At the tip of a robot's wrist, two push buttons and a cable socket are screwed into the side of the tool flange. This part gives the flange a smooth outside that hands can hold while they guide the arm.

Heights run from the wrist's joint face toward the tool:
- Flange body: 76 mm diameter up to a shoulder at 29.5 mm, then a 63 mm nose up to the tool face at 39 mm.
- Tools pilot on the nose; stay below 33 mm.
- Four M2.5 threads in the shoulder at 35.2 mm radius, at 0°, 90°, 180° and 270°.
- Buttons with 12 mm heads at ±35° and a socket with a 10 mm head at 180°, all at height 16 mm. They seal on the flange themselves, are fitted after this part, and reach 41 mm radius or more.
- Keep within 85 mm diameter.
- Splashes, knocks and hand force. 300 a year.

The fittings seal on the flange, so this piece only has to be tough and smooth. It is turned from 6061 tube, drilled in a jig and painted.

It is a sleeve 81 mm outside with a 2.4 mm wall, and it slides over the 76 mm body with 0.1 mm to spare all round. It starts 0.2 mm above the joint face, so it never holds the joint open.

At the front a 3 mm lip turns in to the nose and rests on the shoulder. Four countersunk M2.5 screws hold it there, with their heads below the surface. The lip ends at 32.5 mm and leaves 6.5 mm of the nose free for the tool. Its outer edge has a 1.5 mm chamfer for the hand.

The side holes are 12.5 and 10.5 mm, 0.25 mm clear round each head. The heads stand about 0.5 mm proud, so a finger finds them.

The model, in CadQuery:

```python
"""Tool cover. z runs toward the tool, and the wrist's joint face lies at z = 68."""

import cadquery as cq

TOOL_FACE = 107  # J5 to the tool face
R = 40.5
OUT = 68
LEAD = 0.5  # lead-in chamfer
SINK = 0.1  # a countersunk head lies so far under its face
NOSE_R = 31.5
NOSE_LENGTH = 6.5
TOOL_BODY = 38
TOOL_LIP = 3
TOOL_COVER_CIRCLE = 35.2
BUTTON_ANGLES, TOOL_SOCKET_ANGLE, BUTTON_LINE, BUTTON_HEAD, TOOL_SOCKET_HEAD = (-35, 35), 180, 84, 12, 10
CLEARANCE = {2.5: 2.9}
FLAT_HEAD = 2.24  # ISO 10642: head over thread

TOOL_SHOULDER = TOOL_FACE - NOSE_LENGTH - TOOL_LIP

front = TOOL_FACE - NOSE_LENGTH
back = OUT + 0.2
body_r = TOOL_BODY + 0.1
nose_r = NOSE_R + 0.1


def radial_hole(d, angle):
    """A round cutter from the axis outward through the wall."""
    return (
        cq.Workplane("YZ")
        .center(0, BUTTON_LINE)
        .circle(d / 2)
        .extrude(R + 1)
        .rotate((0, 0, 0), (0, 0, 1), angle)
    )


# Half section of the turned piece, with its chamfers
result = (
    cq.Workplane("XZ")
    .polyline([
        (body_r, back + LEAD),
        (body_r + LEAD, back),
        (R, back),
        (R, front - 1.5),
        (R - 1.5, front),
        (nose_r, front),
        (nose_r, TOOL_SHOULDER + LEAD),
        (nose_r + LEAD, TOOL_SHOULDER),
        (body_r, TOOL_SHOULDER),
    ])
    .close()
    .revolve(360, (0, 0, 0), (0, 1, 0))
)

# Countersunk screws in the front lip
result = (
    result.faces(">Z")
    .workplane(origin=(0, 0, front))
    .polarArray(TOOL_COVER_CIRCLE, 0, 360, 4)
    .cskHole(CLEARANCE[2.5], FLAT_HEAD * 2.5 + 2 * SINK, 90)
)

# Buttons and tool socket
for angle in BUTTON_ANGLES:
    result = result.cut(radial_hole(BUTTON_HEAD + 0.5, angle))
result = result.cut(radial_hole(TOOL_SOCKET_HEAD + 0.5, TOOL_SOCKET_ANGLE))
```
